A propeller turns inside a nozzle ring, and two opposite arms hold that ring to the steel nose of the motor. Design the plain arm; the other also carries a rudder pivot. Two a year, in sea water.

Zero is the upstream face of the nozzle's steel lip, on the propeller's axis; plus is downstream.
- Nose: a cone, radius 108 at -310 and 82 at -20.
- Lip: radius 297 to 350.
- Propeller: radius 291, from +83 to +183, in a bore of radius 297.
- A rudder 390 downstream of the lip pushes the nozzle sideways, square to the plane of both arms, with up to 1.2 kN. The blades must not touch.

Stiffness decides, because only 6 mm separate blade and nozzle. The rudder pushes across the arm, so its thickness counts with the third power. In 31.75 plate, about 34 wide, the second moment is 34 × 31.75³ / 12 = 90,700 mm⁴. Half the rudder force bends the 360 mm arm by 600 × 360³ / (3 × 206,000 × 90,700) = 0.5 mm. With the rudder's lever I estimate about 2 mm at the blades, still to be tested. At half the thickness the whole would be at least five times as much, and they would touch.

The arm runs straight from the nose, between -302 and -255, out to the lip. It meets the lip from radius 314 to 350, so it stays clear of the bore. Both ends are cut to their seats and welded, hence S355, cut from plate.

CAD program (build123d, mm):

```python
"""Fore strut. The brief's zero, the upstream face of the lip, lies at z = 420 here; z runs downstream."""

from build123d import *

PLATE_32 = 31.75
NOSE = ((108, 110), (82, 400), (60, 480))
NOZZLE_Z = (420, 720)
NOZZLE_D = 700
STRUT_T = PLATE_32
STRUT_W = 34


def between(line, x):
    """The height of a line at x."""
    a, b = next(((a, b) for a, b in zip(line, line[1:]) if x <= b[0]), line[-2:])
    return a[1] + (b[1] - a[1]) * (x - a[0]) / (b[0] - a[0])


def outline(*points, plane=Plane.XZ):
    with BuildSketch(plane) as sketch:
        Polygon(*points, align=None)
    return sketch.sketch


def on_nose(z):
    return between([(height, r) for r, height in NOSE], z) + 0.05, z


def strut_outline():
    return on_nose(165), on_nose(118), (NOZZLE_D / 2, NOZZLE_Z[0] - 12), (NOZZLE_D / 2, NOZZLE_Z[0]), (NOZZLE_D / 2 - STRUT_W - 2, NOZZLE_Z[0])


with BuildPart() as part:
    extrude(outline(*strut_outline()), STRUT_T / 2, both=True)

result = part.part
```
